Gauges under test are mounted on a post, and this piece joins the two. Heights are from the post's top face.

Below, the post offers an M16 x 1 thread 10.5 mm deep, and round it a recess 22 mm across and 1.5 mm deep with an 18 x 2 O-ring to be pressed flat. Above, a knurled nut 55 mm in diameter screws on with 12 mm of left-hand M24 x 1.5 thread and pulls the gauge straight down. The gauge ends in a flat face 20 mm across with a 6 mm spigot, 4 mm long, and must seal there.

The nut is tightened by hand, many times a day. Dry gas passes through at -95 kPa to 3 bar. The post is 68 mm in diameter, and a spanner has to reach the part above it. One per product, 200 a year.

The left-hand nut sets a trap: tightening it drags this part anticlockwise, which unscrews a right-hand stud. So the stud must be tightened harder than a hand can turn the nut. A 27 mm hexagon from 19.5 to 30 mm up gives the spanner its grip clear of the post.

I turn the part from 303 stainless, mill the hexagon and passivate it. The M16 x 1 stud is 9 mm long, so the 39 mm flange seats on the post before the stud reaches the bottom of its thread. The flange covers the 22 mm recess and presses the O-ring flat.

The upper M24 x 1.5 thread runs from 30 to 45 mm. In its end face a recess 14.3 mm across and 2 mm deep holds a 9 x 2.65 O-ring, squeezed 25 % by the gauge's flat face. The 6.5 mm through bore takes the 6 mm spigot and carries the gas.

The model, in OpenSCAD:

```openscad
// Adapter.

$fn = 96;

eps = 0.01;
BREAK = 0.5;  // edge chamfer

// Threads: [d, pitch, start, end]
ADAPTER_STUD = [16, 1, 0, -9];
ADAPTER_TOP = [24, 1.5, 30, 45];  // left-handed
ADAPTER_FLANGE = [39, 6];
ADAPTER_NECK = 21;
ADAPTER_UNDERCUT = 18;
ADAPTER_AF = 27;
ADAPTER_HEX = 19.5;
ADAPTER_FACE = ADAPTER_TOP[3];
ADAPTER_BORE = 6.5;
ADAPTER_RECESS = [14.3, 2];

// The z that lies so many pitches beyond a thread's end.
function past(thread, pitches) =
    thread[3] + pitches * thread[1] * sign(thread[3] - thread[2]);

// Revolves, from z on, cylinders [diameter, to z] and cones [diameter, diameter, to z].
module turned(z, steps) {
    function to(i) = i < 0 ? z : steps[i][len(steps[i]) - 1];
    last = len(steps) - 1;
    rotate_extrude()
        polygon([
            [0, z],
            for (i = [0 : last])
                for (p = [[steps[i][0] / 2, to(i - 1)],
                          [steps[i][len(steps[i]) - 2] / 2, to(i)]]) p,
            [0, to(last)]
        ]);
}

// A male thread with a relief of two pitches at its shoulder and a chamfered tip.
module stud(thread) {
    d = thread[0];
    root = d - 1.5 * thread[1];
    relief = thread[2] + past(thread, 2) - thread[3];
    turned(thread[2], [[root, relief], [d, past(thread, -0.75)], [d, root, thread[3]]]);
}

// Its corners are chamfered on top only.
module hexagon(across_flats, bottom, top) {
    small = 0.96 * across_flats;
    large = 1.16 * across_flats;
    bevel = 0.06 * across_flats;
    intersection() {
        translate([0, 0, bottom])
            linear_extrude(top - bottom)
                circle(d = across_flats / cos(30), $fn = 6);
        turned(bottom, [[large, top - bevel], [large, small, top]]);
    }
}

difference() {
    union() {
        turned(0, [
            [ADAPTER_FLANGE[0], ADAPTER_FLANGE[1] - BREAK],
            [ADAPTER_FLANGE[0], ADAPTER_FLANGE[0] - 2 * BREAK, ADAPTER_FLANGE[1]],
            [ADAPTER_NECK, ADAPTER_HEX - 3],
            [ADAPTER_UNDERCUT, ADAPTER_HEX]
        ]);
        hexagon(ADAPTER_AF, ADAPTER_HEX, ADAPTER_TOP[2]);
        stud(ADAPTER_STUD);
        stud(ADAPTER_TOP);
    }
    turned(ADAPTER_FACE + eps, [
        [ADAPTER_RECESS[0], ADAPTER_FACE - ADAPTER_RECESS[1]],
        [ADAPTER_BORE, ADAPTER_STUD[3] - eps]
    ]);
}
```
